- Body of a wrist compass: carries the capsule, turning ring, back and straps. 100,000 a year.
- Datum: centre of the back face; z toward the dial, y toward the upper strap.
- Straps: 18 mm standard, gap 18.1 to 18.3 mm. Bars 1.0 mm thick at y ±23.1, z 1.7; one end is knurled to about 1.3 mm.
- Turning ring: rests at z 4.4. Its 37.6 mm skirt has barbs reaching 38.7 mm across, with their tops at z 2.2. Sprung noses of 0.5 mm radius, up to z 3.4, must click every 5°.
- Capsule, from behind: four ears, 4.5 wide and 1.0 thick from z 0, reach radius 20.2 at 47, 133, 223 and 317° from x.
- Back: spigot 39.1 mm across and 0.9 high; flange 41 mm across.
- Loads: a 50 N tug on either strap. Salt water, -20 to 60 °C.
- Length over all: 55 mm at most.

Nearly everything enters this piece from one side or the other, so I make it a flat ring that one mould core can form from behind, all but the bar holes. ABS is light, doesn't rust and welds to a back of the same plastic.

The bore is 37.9 mm, which gives the skirt 0.15 mm of play all round. Below z 2.4 it widens to 39.2 mm. The step holds the barbs with 0.2 mm of end play, and the wide part takes the back's spigot. Seventy-two V notches of 120° in the bore give the 5° clicks.

Four pockets, 4.6 mm wide and 1.0 mm deep, take the ears.

The lugs end at y 25, so the case is 50 mm long. They are about 3.4 mm thick at the bar holes, and their face falls toward the tips. Holes of 1.1 mm let the bar slip through while its knurl bites. They run across the mould's draw, so it needs a slide on each side, with two pins in each. Four blind holes from behind core out the lug roots, which would otherwise sink. Outer walls have 1° of draft.

The model, in build123d:

```python
"""Case."""

from math import acos, degrees, radians, tan
from build123d import *

DRAFT = 1
PLAY = 0.1
LEAN = tan(radians(DRAFT))
CASE_R, CASE_H, CASE_EDGE = 20.9, 4.4, 0.3
LUG_X, LUG_Y, LUG_H, LUG_CORNER = 12.4, 25, 3, 0.6  # a lug's outer corner, and its height there
LUG_GAP, GAP_Y = 18.1, 20.7  # 18 mm watch lugs
PIN_Y, PIN_Z, PIN_HOLE = 23.1, 1.7, 1.1
BORE_R, SHOULDER_Z, SEAT_R = 18.95, 2.4, 19.6  # the bore for the skirt, and the step for the barbs and the back
CLICKS, NOTCH_R, NOTCH_ANGLE = 72, 19.4, 120  # the detent's notches; their flanks meet
CORING_X, CORING_Y, CORING_R, CORING_H = 12, 18.8, 1.2, 2.8  # the lugs' roots are cored from behind
RING_R = 20.2
EARS, EAR_R, EAR_W = (47, 133, 223, 317), 20.2, 4.5  # uneven, so that the capsule fits the case one way only
FLOOR_T = 1
WALL_R = 16.9
FROM_FLOOR = (Align.CENTER, Align.CENTER, Align.MIN)
ALONG_X = (0, 90, 0)


def ears(play):
    """The plan of the capsule's four ears, with so much play."""
    with BuildSketch(mode=Mode.PRIVATE) as plan:
        with Locations(*[Rot(0, 0, angle) * Pos(WALL_R, 0) for angle in EARS]):
            Rectangle(EAR_R + play - WALL_R, EAR_W + play, align=(Align.MIN, Align.CENTER))
    return plan.sketch


tip = Vector(LUG_X, LUG_Y)
touch = tip.rotate(Axis.Z, -degrees(acos(CASE_R / tip.length))).normalized() * CASE_R
with BuildPart() as case:
    with BuildSketch() as plan:
        with BuildLine():
            Polyline(touch, tip, (0, LUG_Y))
            mirror(about=Plane.XZ)
            ThreePointArc(touch, (CASE_R, 0), (touch.X, -touch.Y))
            mirror(about=Plane.YZ)
        make_face()
        with GridLocations(0, 2 * LUG_Y, 1, 2):
            Rectangle(LUG_GAP, 2 * (LUG_Y - GAP_Y), mode=Mode.SUBTRACT)
        fillet(plan.vertices().filter_by(lambda v: abs(v.Y) > PIN_Y), LUG_CORNER)
    extrude(amount=CASE_H, taper=DRAFT)
    with BuildSketch(Plane.XZ):  # the face falls away toward the lugs
        Polygon((RING_R, CASE_H), (tip.length, LUG_H), (tip.length, CASE_H), align=None)
    revolve(axis=Axis.Z, mode=Mode.SUBTRACT)
    front = case.edges().filter_by(lambda e: e.bounding_box().min.Z > PIN_Z)
    chamfer(front.filter_by(lambda e: abs(e.center().X) > LUG_X and e.center().length > CASE_R), CASE_EDGE)
    Cone(SEAT_R + SHOULDER_Z * LEAN, SEAT_R, SHOULDER_Z, align=FROM_FLOOR, mode=Mode.SUBTRACT)
    with BuildSketch():  # the bore and its notches
        Circle(BORE_R)
        with PolarLocations(NOTCH_R, CLICKS):
            flank = Vector(-1.5, 0).rotate(Axis.Z, NOTCH_ANGLE / 2)
            Polygon((0, 0), (flank.X, -flank.Y), flank, align=None)
    extrude(amount=CASE_H, mode=Mode.SUBTRACT)
    extrude(ears(PLAY), FLOOR_T, mode=Mode.SUBTRACT)
    with GridLocations(2 * CORING_X, 2 * CORING_Y, 2, 2):
        Cone(CORING_R, CORING_R - CORING_H * LEAN, CORING_H, align=FROM_FLOOR, mode=Mode.SUBTRACT)
    with Locations((0, PIN_Y, PIN_Z), (0, -PIN_Y, PIN_Z)):
        Cylinder(PIN_HOLE / 2, 2 * CASE_R, rotation=ALONG_X, mode=Mode.SUBTRACT)

result = case.part
```
